Two upright plate coolers stand side by side at the rear of a compressor cabinet. They need one support. Heights are from the top of the base plate; depths are from the plane of the coolers' backs.

- Each cooler is 76 wide, 206 high and 55 mm deep. Their middles are 90 mm apart and 150 mm up. Together they weigh 4 kg when full.
- Each has two M6 studs on its back, 35 mm above and below its middle, 12 mm long.
- The base has two 7 mm holes, 146 mm apart and 32 mm in front, reached only from below.
- The rear panel's inner face is 20 mm behind. It has two 7 mm holes, 146 mm apart and 225 mm up, reached only from outside.
- The panel's foot lies on the base up to 8 mm in front, and its nuts reach 6 mm up.
- Water may drip or condense here.
- 300 a year.

The coolers need a flat back wall, a foot on the base and a hold at the top. One strip of 2 mm galvanised sheet, 170 mm wide, is laser-cut and folded into all three. The zinc guards it against drips without painting.

The foot points forward, under the coolers. Its bolts are 32 mm in front of their backs, and the coolers' middle 27.5 mm, so the weight stands almost over the bolts. From the foot the sheet slopes back to the upright web and so passes clear of the panel's foot and nuts.

In the web, 4 kg causes about 11 MPa across two stud holes (40 N × 28.5 mm / 104 mm³). Four 7 mm holes take the studs. Above them the sheet steps back 18 mm, and a 30 mm flange lies against the rear panel, which steadies the top. The step leaves 8 mm between stud ends and panel.

Foot and flange have 8.7 mm holes for pressed-in M6 nuts, since a spanner can't reach behind them.

CAD program (build123d, mm):

```python
"""Cooler bracket. It stands on the base, inside the rear panel's foot, and that panel steadies its top.

The part's origin is midway between the coolers' middles, in the plane of their backs and 150 above the base; y points up and z to the rear.
"""

from build123d import *

PX, NX, PY, NY, UP, DOWN = (Vector(v) for v in ((1, 0, 0), (-1, 0, 0), (0, 1, 0), (0, -1, 0), (0, 0, 1), (0, 0, -1)))
OVER = Rot(180, 0, 0)
CLEAR = {3: 3.6, 4: 4.5, 6: 7, 8: 9}
CLINCH_HOLE = {3: 4.2, 4: 5.4, 6: 8.7}
LENGTH = 500
END_T = 2
BRACKET_T = 2
REAR = LENGTH / 2
BASE_T = 3
CASTOR_H = 70
DECK = CASTOR_H + BASE_T  # top of the base
LOW_Z = 137
COOLER_X = 228
COOLER_PORTS, COOLER_STUDS = (42, 172), 70
GAS_COOLER_Y, OIL_COOLER_Y = -156, -66
COOLER_Z = LOW_Z + COOLER_PORTS[1] / 2
COOLER_BRACKET_W, COOLER_WEB, COOLER_FLANGE = 170, (-107, 58), 30  # the web's ends are from the coolers' middle
COOLER_FOOT, COOLER_BOLTS = (16, 44), 146  # the foot's heel and toe, before the web


def at(point, way=UP):
    """A place whose z points along way; on a wall its y points up."""
    across = UP.cross(Vector(way))
    return Plane(point, across if across.length > 1e-6 else PX, way).location


def spot(place, x=0, y=0, z=0):
    return (place * Pos(x, y, z)).position


def grid(across, along):
    return [(i * across / 2, j * along / 2) for j in (-1, 1) for i in (-1, 1)]


def pierce(d, points, way):
    """Holes through sheet at points on or near it."""
    with Locations(*[at(p, way) for p in points]):
        Cylinder(d / 2, 10, mode=Mode.SUBTRACT)


def sheet_section(plane, corners, t, r=None):
    """Sheet of thickness t, lying left of the line through corners, with inside bend radius r."""
    r, face = r or t, [Vector(c) for c in corners]
    lefts = [UP.cross((b - a).normalized()) for a, b in zip(face, face[1:])]
    back = [p + (a + b) * (t / (1 + a.dot(b))) for p, a, b in zip(face, [lefts[0], *lefts], [*lefts, lefts[-1]])]
    with BuildSketch(plane, mode=Mode.PRIVATE) as section:
        Polygon(*face, *back[::-1], align=None)
        for k in range(1, len(face) - 1):
            outer, inner = (face[k], back[k]) if lefts[k - 1].cross(lefts[k]).Z > 0 else (back[k], face[k])
            fillet(section.vertices().sort_by_distance(inner)[0], r)
            fillet(section.vertices().sort_by_distance(outer)[0], r + t)
    return section.sketch


def folded(plane, corners, t, length, r=None):
    extrude(sheet_section(plane, corners, t, r), length, dir=plane.z_dir)


COOLER_MIDDLE = at((COOLER_X, (GAS_COOLER_Y + OIL_COOLER_Y) / 2, COOLER_Z), PX)
COOLER_FOOT_SEATS = [Pos(spot(COOLER_MIDDLE, i * COOLER_BOLTS / 2, CASTOR_H - COOLER_Z, -sum(COOLER_FOOT) / 2 - BRACKET_T)) * OVER for i in (-1, 1)]
COOLER_SEATS = [COOLER_MIDDLE * Pos(i * COOLER_BOLTS / 2, COOLER_WEB[1] + COOLER_FLANGE / 2 + BRACKET_T, REAR - COOLER_X) for i in (-1, 1)]

(knee, top), (heel, toe) = COOLER_WEB, COOLER_FOOT
floor, depth = DECK + BRACKET_T - COOLER_Z, REAR - END_T - BRACKET_T - COOLER_X
with BuildPart() as bracket:
    folded(Plane.YZ.offset(-COOLER_BRACKET_W / 2), [(floor, -toe), (floor, -heel), (knee, 0), (top, 0), (top, depth), (top + COOLER_FLANGE, depth)], BRACKET_T, COOLER_BRACKET_W)
    pierce(CLEAR[6], grid(OIL_COOLER_Y - GAS_COOLER_Y, COOLER_STUDS), UP)
    for seats, way in ((COOLER_SEATS, UP), (COOLER_FOOT_SEATS, PY)):
        pierce(CLINCH_HOLE[6], [spot(COOLER_MIDDLE.inverse() * p, z=-BASE_T) for p in seats], way)

result = bracket.part
```
